Requirements for the piece that shuts a small greased gearbox and holds its motor and worm in mesh; 200,000 a year.

Datum: output axle; z along it, y up, x toward the motor.
- The case's rim lies at z = 28, but at z = 19.4 below y = -7.6. Its outside runs 13.9 mm round the output axle and 12.4 mm round the gear pin, out to x = -16.3 round the bearing (y = -2.9 to 9.9), and to x = 16.2 below y = 16.2, where the case is open toward the motor. Its floor lies at z = 12.5. Screws of 2.2 mm at (-14.8, -4.2), (-10.8, 25) and (13.2, 20).
- Output gear: radius 12.1, from z = 13 to 19. It must not wander off its seat.
- A gear pin of 3 mm at (0, 16) ends at z = 30.7. The worm wheel turns on it: radius 10.5 from z = 21.5 to 26.5, with a hub of 6.4 mm up to z = 27.8.
- Motor and worm share an axis along x at y = 3.5, z = 24. Motor: face at x = 16.2, can 22 mm, boss 7.5 mm, M2 threads 7 mm either side in y.
- The worm's ball bearing, 7 mm outside, sits from x = -9.8 to -12.8. The case's wall backs its far side.
- Worm thrust 31 N both ways; motor torque 18 mN m.
- Room: z up to 35; below y = -8, z up to 21.3 and y down to -13.6.

The mesh depends on motor, bearing and pin lying true to each other, so I hold the motor, the bearing and the pin's end in this one piece. Glass-filled nylon is stiff enough, and it is moulded flat, with slides along x for the motor's face and the bearing's seat.

The plate is 1.6 mm thick. Below y = -7.6 it steps down to z = 19.4. There it ends at 21.0, inside the room, and stands 0.4 mm off the output gear, which keeps that gear on its seat. The bearing's lug reaches down to z = 19.3 over the gear's teeth, so it stops the gear first, after 0.3 mm.

A flange 2.4 mm thick stands across the plate at x = 16.2. Its hole of 7.6 mm centres the motor's boss, and two screws hold the motor.

The bearing is pressed into a lug with 1.2 mm walls, in a bore of 6.96 mm. A shoulder on the motor's side takes the thrust: 31 N on a ring from 5.8 to 7 mm is 2.6 MPa. The opposite thrust goes to the case's wall. The pin ends in a blind boss, so it can't work out.

CAD program (FreeCAD, mm):

```python
"""Gear lid. The output axle stands at x = -25 here, so the brief's x is 25 more; y and z are the brief's."""

import math
import FreeCAD as App
import Part
from FreeCAD import Vector

DRAFT, LEAST_DRAFT = 1, 0.6
SMALL_CLEAR = 2.5
SMALL_BOSS = 4.4
FLOOR_Z = 12
AXLE_Z = 20
AXLE_X = 25
FRAME_Z = 10.7
FRAME_T = 1.8
HOOD_FOOT = FLOOR_Z - AXLE_Z
SPUR_MODULE = 0.8
PINION_TEETH = 11
OUTPUT_TEETH = 29
WORM_MODULE = 0.6
WORM_WHEEL_TEETH = 33
WORM_D = 5.2
WORM_BEARING = (3, 7, 3)
BEARING_X = -34.8
BEARING_LUG = 1.2
LAY_Y = SPUR_MODULE * (PINION_TEETH + OUTPUT_TEETH) / 2
MOTOR_Y = LAY_Y - (WORM_MODULE * WORM_WHEEL_TEETH + WORM_D) / 2
MOTOR_Z = 24
LID_Z = 28
LID_T = 1.6
CASE_STEP_Y, CASE_STEP_Z, CASE_FOOT = -7.6, 19.4, -13.5  # below y = -7.6 the gear case is only as deep as the output gear
CASE_R, CASE_WALL, LID_SCREWS = (12.4, 10.9), 1.5, [(-39.8, -4.2), (-35.8, 25), (-11.8, 20)]
LAY_PIN = (3, 20)
LAY_PIN_Z = 10.7
MOTOR_FACE = -8.8
MOTOR_D = 22
MOTOR_BOSS = 7.5
MOTOR_HOLES = 7
MOTOR_FLANGE_T, MOTOR_SCREW = 2.4, 2

X_AXIS = Vector(1, 0, 0)


def disc(d, place, z0, z1):
    return Part.makeCylinder(d / 2, z1 - z0, Vector(place[0], place[1], z0))


def slab(x0, x1, y0, y1, z0, z1):
    return Part.makeBox(x1 - x0, y1 - y0, z1 - z0, Vector(x0, y0, z0))


def pad(x0, x1, y0, y1, z0, z1, draft=DRAFT):
    """A rectangular block from z0 to z1; it narrows by the draft as it goes."""
    height = abs(z1 - z0)
    inset = height * math.tan(math.radians(draft))
    dx, dy = (x1 - x0) / 2, (y1 - y0) / 2
    # a wedge narrows along y, so it is turned to narrow along z
    body = Part.makeWedge(-dx, 0, -dy, -dy + inset, -dx + inset,
                          dx, height, dy, dy - inset, dx - inset)
    body.rotate(Vector(0, 0, 0), X_AXIS, 90 if z1 > z0 else -90)
    return body.translated(Vector((x0 + x1) / 2, (y0 + y1) / 2, z0))


AXLE_AT = (-AXLE_X, 0)
LAY_AT = (-AXLE_X, LAY_Y)


def pin_seat(z0, z1):
    """The gear pin lies captive between two blind seats."""
    r = LAY_PIN[0] / 2 + 0.03
    return [Part.makeCone(r + 0.3, r, 0.3, Vector(*LAY_AT, z0)),
            disc(2 * r, LAY_AT, z0 + 0.3, z1)]


BEARING_BACK, LUG_HALF = BEARING_X - WORM_BEARING[2], WORM_BEARING[1] / 2 + BEARING_LUG
CASE_BACK = BEARING_BACK - 3.7


def case_plate(grow, back, end, z0, z1, foot=HOOD_FOOT + 0.1):
    """The gear case: round both gears, square round the worm's bearing and toward the motor, and flattened at its foot to stay inside its room."""
    low, high = CASE_R[0] + grow, CASE_R[1] + grow
    plate = disc(2 * low, AXLE_AT, z0, z1).multiFuse([
        disc(2 * high, LAY_AT, z0, z1),
        slab(-AXLE_X - high + 0.3, -AXLE_X + high - 0.3, 0, LAY_Y, z0, z1),
        slab(-AXLE_X, end, foot, MOTOR_Y + MOTOR_D / 2 + 0.2 + grow, z0, z1),
        slab(back, -AXLE_X, MOTOR_Y - LUG_HALF - 0.2 - grow, MOTOR_Y + LUG_HALF + 0.2 + grow, z0, z1),
    ])
    return plate.cut(slab(-60, 0, -40, CASE_FOOT, z0 - 1, z1 + 1)).removeSplitter()


MOTOR_SCREWS = [(MOTOR_Y + way * MOTOR_HOLES, MOTOR_Z) for way in (1, -1)]
LID_STEP = [(CASE_STEP_Y - 0.1, CASE_STEP_Z + LID_T), (CASE_STEP_Y + 0.1, LID_Z + LID_T)]  # foot and top of its outer face, in (y, z)


def bearing_seat():
    r = WORM_BEARING[1] / 2
    return [
        Part.makeCone(r + 0.3, r - 0.02, 0.4, Vector(BEARING_BACK, MOTOR_Y, MOTOR_Z), X_AXIS),
        Part.makeCylinder(r - 0.02, WORM_BEARING[2] - 0.4, Vector(BEARING_BACK + 0.4, MOTOR_Y, MOTOR_Z), X_AXIS),
        Part.makeCylinder(2.9, BEARING_LUG + 0.5, Vector(BEARING_X, MOTOR_Y, MOTOR_Z), X_AXIS),
    ]


def make_gear_lid():  # carries the motor on its flange, and the worm's bearing in its lug
    top, (step_foot, step_top) = LID_Z + LID_T, LID_STEP
    lid = case_plate(CASE_WALL, CASE_BACK + 0.2, MOTOR_FACE, LID_Z, top)
    lid = lid.multiFuse([disc(SMALL_BOSS + 0.8, place, LID_Z, top) for place in LID_SCREWS]).removeSplitter()
    for place in LID_SCREWS:
        lid = lid.cut(disc(SMALL_CLEAR, place, LID_Z - 1, top + 1))

    # a step down closes the shallow part of the case, and keeps the output gear on its seat
    step = pad(-AXLE_X - 9.8, -AXLE_X + 9.8, CASE_STEP_Y - 1, CASE_STEP_Y + LID_T, LID_Z, CASE_STEP_Z, LEAST_DRAFT)
    lid = lid.fuse(step).removeSplitter()
    outline = [(-40, CASE_STEP_Z), (step_foot[0], CASE_STEP_Z), step_foot, step_top, (-40, top)]
    points = [Vector(-60, y, z) for y, z in outline]
    lid = lid.cut(Part.Face(Part.makePolygon(points + points[:1])).extrude(Vector(60, 0, 0)))
    low = disc(2 * (CASE_R[0] + CASE_WALL), AXLE_AT, CASE_STEP_Z, CASE_STEP_Z + LID_T)
    low = low.common(slab(-60, 0, CASE_FOOT, step_foot[0], CASE_STEP_Z - 1, CASE_STEP_Z + LID_T + 1))
    lid = lid.fuse(low).removeSplitter()

    flange = (MOTOR_FACE - MOTOR_FLANGE_T, MOTOR_FACE + 1, MOTOR_Y - MOTOR_D / 2 + 0.2, MOTOR_Y + MOTOR_D / 2 + 0.2)
    lid = lid.fuse(pad(*flange, LID_Z, FRAME_Z + FRAME_T + 0.2, LEAST_DRAFT)).removeSplitter()
    lid = lid.fuse(pad(*flange, top, MOTOR_Z + 9, LEAST_DRAFT)).removeSplitter()
    lid = lid.cut(slab(MOTOR_FACE, 10, -40, 40, 0, 50))
    back = MOTOR_FACE - MOTOR_FLANGE_T
    lid = lid.cut(Part.makeCylinder((MOTOR_BOSS + 0.1) / 2, MOTOR_FLANGE_T, Vector(back, MOTOR_Y, MOTOR_Z), X_AXIS))
    for y, z in MOTOR_SCREWS:
        lid = lid.cut(Part.makeCylinder((MOTOR_SCREW + 0.2) / 2, MOTOR_FLANGE_T, Vector(back, y, z), X_AXIS))

    lug = pad(BEARING_BACK, BEARING_X + BEARING_LUG, MOTOR_Y - LUG_HALF, MOTOR_Y + LUG_HALF, LID_Z, MOTOR_Z - LUG_HALF, LEAST_DRAFT)
    lid = lid.fuse(lug).removeSplitter()
    for tool in bearing_seat():
        lid = lid.cut(tool)

    height = LAY_PIN_Z + LAY_PIN[1] + 1.6 - top
    boss = Part.makeCone(3.2, 3.2 - height * math.tan(math.radians(DRAFT)), height, Vector(*LAY_AT, top))
    lid = lid.fuse(boss).removeSplitter()
    for tool in pin_seat(LID_Z, LAY_PIN_Z + LAY_PIN[1] + 0.2):
        lid = lid.cut(tool)
    return lid.removeSplitter()


result = make_gear_lid()
Part.show(result)
```
